A delivery robot shows its status by a band of light right round its body. Two of these parts close that band. Datum: the body's axis, heights from the floor.

- Below is a skirt that ends at 234 mm, radius 243.5 mm. Above is a shell that starts at 255.5 mm with an outer radius of 240.5 mm and an inner one of 237.5 mm. No light may leak past the shell's edge.
- Inside runs an LED strip, its face at about 226 mm radius and 239 to 249 mm high. Single LEDs should not show.
- M4 screws come down from above at 214 mm radius, four to each half, at 26 and 64 degrees either side of its middle. They clamp on supports whose tops are 252 mm high.
- Assembled at 20 °C, used and shipped at up to 50 °C.
- Knocks from trolleys.
- 4,000 a year.

Opal polycarbonate spreads the light and is tough enough for a trolley's corner, but only if its own inside corners are round: at a sharp one a knock can start a crack. They have radii of 1 mm, where the lit wall meets the lip and at the lugs' roots; the shell's edge still clears the one at the lip's foot by over 0.3 mm. Each part is half a ring, moulded in one shot and pulled along the axis.

The lit wall leans in from 243 mm radius at the foot to 240 mm at the top. It joins the skirt's line to the shell's and gives the mould generous draft. At about 3 mm thick, it stands some 12 mm from the LEDs, which gives their light room to merge.

A lip rises 5 mm behind the shell's lower edge. It hides the LEDs from the 0.5 mm gap there, and the shell then traps the ring. But the lip is opal too and passes part of the light, so bare it would let the gap glow. The lip's outer face and the ledge at its foot therefore get a coat of opaque black paint made for polycarbonate, sprayed after moulding with the lit face masked. Light that comes over the lip's top must strike that black too before it can get out.

Four lugs reach inward to the screws. They grow flush from a narrow shelf inside the lip's foot, so that their roots take plain radii. The outer two are 2 x 214 x sin 64° = 385 mm apart. Over 30 degrees, polycarbonate outgrows the steel underneath by about 0.6 mm there. Ordinary 4.5 mm holes would give only 0.5 mm between two screws, so the holes are 5 mm.

CAD program (CadQuery, mm):

```python
"""Diffuser. Half of the light ring; the flared shells close round its upstand."""

import cadquery as cq
from math import cos, hypot, radians, sin, tan

WALL = 3
RING = ((243, 234.5), (240, 255))
RING_SCREW_R, RING_BEARINGS, RING_LUG_Z = 214, (26, 64), 252
WIDE_M4 = 5  # where the screws of one moulding stand 300 and more apart
RING_COVE = 1  # inside radii; polycarbonate cracks from sharp corners
SIDES = (1, -1)


def polar(r, bearing):
    return r * sin(radians(bearing)), -r * cos(radians(bearing))


def slope(angle):
    return tan(radians(angle))


def swept(section, start=0, end=360, rounds=()):
    """A polygon of (radius, height) turned from one bearing to another. rounds: its rounded corners, each with its radius."""
    way = cq.Vector(*polar(1, start))
    outline = cq.Sketch().polygon([*section, section[0]])
    for corner, radius in rounds:
        outline = outline.reset().vertices(cq.selectors.NearestToPointSelector((*corner, 0))).fillet(radius)
    return (
        cq.Workplane(cq.Plane((0, 0, 0), way, way.cross(cq.Vector(0, 0, 1))))
        .placeSketch(outline.reset())
        .revolve(end - start, (0, 0, 0), (0, 1, 0))
    )


def lug(at, z, radius, way, length, thick=WALL):
    """A flat lug with a round end at a screw; it widens toward its root, which lies at the bearing way."""
    root = radius + length * slope(3)
    x, y = radius * cos(radians(3)), radius * sin(radians(3))
    return (
        cq.Workplane("XY")
        .moveTo(-root, -length)
        .lineTo(root, -length)
        .lineTo(x, y)
        .threePointArc((0, radius), (-x, y))
        .close()
        .extrude(thick)
        .rotate((0, 0, 0), (0, 0, 1), way)
        .translate((*at, z))
    )


RING_SCREWS = [polar(RING_SCREW_R, a + turn) for turn in range(0, 360, 90) for a in RING_BEARINGS]

(r0, z0), (r1, z1) = RING
shelf = r1 - 2 * WALL - 2  # inner radius of the shelf that the lugs grow from, flush with both its faces
# The upstand's outer face and the ledge at its foot are painted black.
upstand = [(r1 - WALL, z1), (r1 - WALL - 1, z1 + 5), (r1 - 2 * WALL, z1 + 5), (r1 - 2 * WALL - 0.3, z1), (shelf, z1), (shelf, RING_LUG_Z)]
under = (r1 - WALL + 0.5, RING_LUG_Z)
arc = swept(
    [(r0, z0), (r1, z1), *upstand, under, (r0 - WALL, z0)],
    -89.95,
    89.95,
    [(corner, RING_COVE) for corner in (upstand[0], upstand[3], under)],
)
for a in (side * a for a in RING_BEARINGS for side in SIDES):
    arc = arc.union(lug(polar(RING_SCREW_R, a), RING_LUG_Z, 6, a, shelf + 0.3 - RING_SCREW_R))
arc = (
    arc.edges("|Z")
    .filter(lambda e: e.Center().y < -1 and hypot(e.Center().x, e.Center().y) > shelf - 1)
    .fillet(RING_COVE)  # the lugs' roots, not the ring's ends
)
arc = arc.copyWorkplane(cq.Workplane("XY", origin=(0, 0, z1))).pushPoints(RING_SCREWS).hole(WIDE_M4)

result = arc
```
